A 15 kg battery is lowered by hand into a shuttle's bay, often crooked, onto a blind socket. Two upright pins must line it up first. Heights are from the bay's steel floor, which is 4.8 mm thick and can be reached from below. The pins stand 286 mm apart. The pack has a matching bore for each, 20.6 mm wide and 90 mm deep, opening to 22.6 mm at its mouth. The socket stands 1.5 mm beside the pack's underside and plugs into a step above it. The socket's body is 63 mm high, and its contacts rise to 81 mm. The pack must have found its bores before its underside reaches the contacts, and be centred before it reaches the socket's body. At worst the whole pack leans on one pin's tip, 150 N sideways. 300 a year.

The socket's heights give the pin its shape. It is 88 mm tall, so its point enters the bore 7 mm before the pack's underside comes down to the contacts. The full 20 mm diameter ends at 64 mm, just above the socket's body, so the pack is centred to 0.3 mm a side by then.

Between them lies a 24 mm cone that narrows to 4 mm. In a mouth of 22.6 mm it catches a pack that is up to 9 mm off.

A leaning pack makes 150 N x 88 mm = 13 N m at the foot, only 17 MPa in a 20 mm bar, so mild steel is enough. One M6 screw from below, in a 13 mm thread, pulls the flat foot onto the floor. At about 9 kN on a 10 mm radius it resists tipping with 90 N m. The pin is turned from bar.

The model, in CadQuery:

```python
"""Battery pin. Its point centres the pack before the socket is reached; its shank takes the pack's side loads."""

import cadquery as cq

PITCH = {3: 0.5, 4: 0.7, 5: 0.8, 6: 1.0, 8: 1.25, 10: 1.5}
CORE = {3: 2.5, 4: 3.3, 5: 4.2, 6: 5.0, 8: 6.8, 10: 8.5}
BATTERY_PIN_D = 20
BATTERY_PIN_H = 88
BATTERY_PIN_TIP = 24


def tapped(place, size, depth):
    """A blind thread, drilled three pitches deeper."""
    return place.cboreHole(CORE[size], size, depth, depth + 3 * PITCH[size])


radius = BATTERY_PIN_D / 2
pin = (
    cq.Workplane("XZ")
    .polyline([(0, 0), (radius, 0), (radius, BATTERY_PIN_H - BATTERY_PIN_TIP), (2, BATTERY_PIN_H), (0, BATTERY_PIN_H)])
    .close()
    .revolve(360, (0, 0, 0), (0, 1, 0))
)
pin = tapped(pin.faces("<Z").workplane(origin=(0, 0, 0)), 6, 13)

result = pin
```
